A robot's wrist joint has a bought reducer on its outer side. This part closes the reducer's end and keeps its grease in. 1,200 a year.

Heights are from the outer face of the reducer's flange, on its axis.
- The flange is 172 mm across, with twelve holes for M6 screws on a 156 mm circle. The same screws clamp this part, the flange and the wrist casting.
- Friction under the flange carries the joint's peak of 650 N m.
- The reducer's body, 136 mm across, stands out 16 mm, and a 134 mm end plate reaches 19 mm. An O-ring lies in the body, 8 mm up.
- An M10 x 1 plug is needed for filling with grease.
- An M6 clip for hoses sits on the outside, 42 mm across and 16 mm down from the axis.
- Dusty hall, IP54.

The part is round and has to seal on a diameter, so I turn it from 6061-T6 bar, hollow side first, and drill the holes on the mill. The bore of 136 mm is 20 mm deep: it centres on the reducer's body, gives the O-ring a smooth wall and clears the end plate by 1 mm.

The rim is 174 mm across and 8 mm thick. By friction at 0.1, each screw must clamp 650 / 0.078 / 12 / 0.1 = 6.9 kN. Tightened to 10 N m, a screw gives 8.3 to 11 kN, depending on its friction, and under its 10 mm head presses the aluminium with 190 to 250 MPa, which it bears. The full torque of class 12.9 would give about 16 kN and 360 MPa, and the heads would sink in, so the drawing must call for 10 N m. Above the rim the wall is 4 mm and steps in to 144 mm across, which leaves the screw heads 1 mm of room.

The top is 9 mm thick, so both the grease plug's thread on the axis and the clip's M6 thread can go straight through it. The clip's screw must be set with threadlocker, which also seals its thread against the grease.

CAD program (FreeCAD, mm):

```python
"""Reducer cover."""

import math
import FreeCAD as App
import Part
from FreeCAD import Vector

LEAD = 0.5  # lead-in chamfer
CLEAR = {3: 3.4, 4: 4.5, 5: 5.5, 6: 6.6, 8: 9, 10: 11, 12: 13.5, 16: 17.5, 20: 22}


def polar(r, degrees):
    return r * math.cos(math.radians(degrees)), r * math.sin(math.radians(degrees))


def ring(d, count, start=None):
    """Spots on a bolt circle; they straddle the x axis unless a start angle is given."""
    return [polar(d / 2, (180 / count if start is None else start) + k * 360 / count) for k in range(count)]


def drilled(spots, d, top, depth):
    """Cylinders that go down from the height top."""
    return [Part.makeCylinder(d / 2, depth, Vector(x, y, top - depth)) for x, y in spots]


def grease_port(top, depth):
    """M10 x 1 for a DIN 906 taper plug."""
    return drilled([(0, 0)], 10, top, depth)


def turned(profile):
    """Revolves (radius, height) points about the z axis."""
    points = [Vector(r, 0, z) for r, z in profile]
    face = Part.Face(Part.makePolygon([*points, points[0]]))
    return face.revolve(Vector(0, 0, 0), Vector(0, 0, 1), 360)


# cycloidal reducer, 40 to 1, 245 N m
J5_GEAR_FLANGE, J5_GEAR_BODY = 172, 136  # diameters
J5_GEAR_CASE_SPOTS, J5_GEAR_CASE_SCREW = ring(156, 12), 6

REDUCER_COVER_RIM, REDUCER_COVER_TOP = 8, 29
REDUCER_COVER_FLOOR = 20  # inner face, above the reducer
RIM_R, BODY_R = (J5_GEAR_FLANGE + 2) / 2, J5_GEAR_BODY / 2
REDUCER_COVER_PROFILE = [
    (BODY_R + LEAD, 0),
    (RIM_R - LEAD, 0),
    (RIM_R, LEAD),
    (RIM_R, REDUCER_COVER_RIM - LEAD),
    (RIM_R - LEAD, REDUCER_COVER_RIM),
    (72, REDUCER_COVER_RIM),
    (72, 21),
    (64, REDUCER_COVER_TOP),
    (4.5, REDUCER_COVER_TOP),
    (4.5, REDUCER_COVER_FLOOR),
    (BODY_R, REDUCER_COVER_FLOOR),
    (BODY_R, LEAD),
]
WRIST_CLIP = (42, -16)

screw_holes = drilled(J5_GEAR_CASE_SPOTS, CLEAR[J5_GEAR_CASE_SCREW], REDUCER_COVER_RIM, REDUCER_COVER_RIM)
port = grease_port(REDUCER_COVER_TOP, 9)
clip_thread = drilled([WRIST_CLIP], 6, REDUCER_COVER_TOP, 9)

cover = turned(REDUCER_COVER_PROFILE)
cover = cover.cut([*screw_holes, *port, *clip_thread])

result = cover.removeSplitter()
Part.show(result)
```
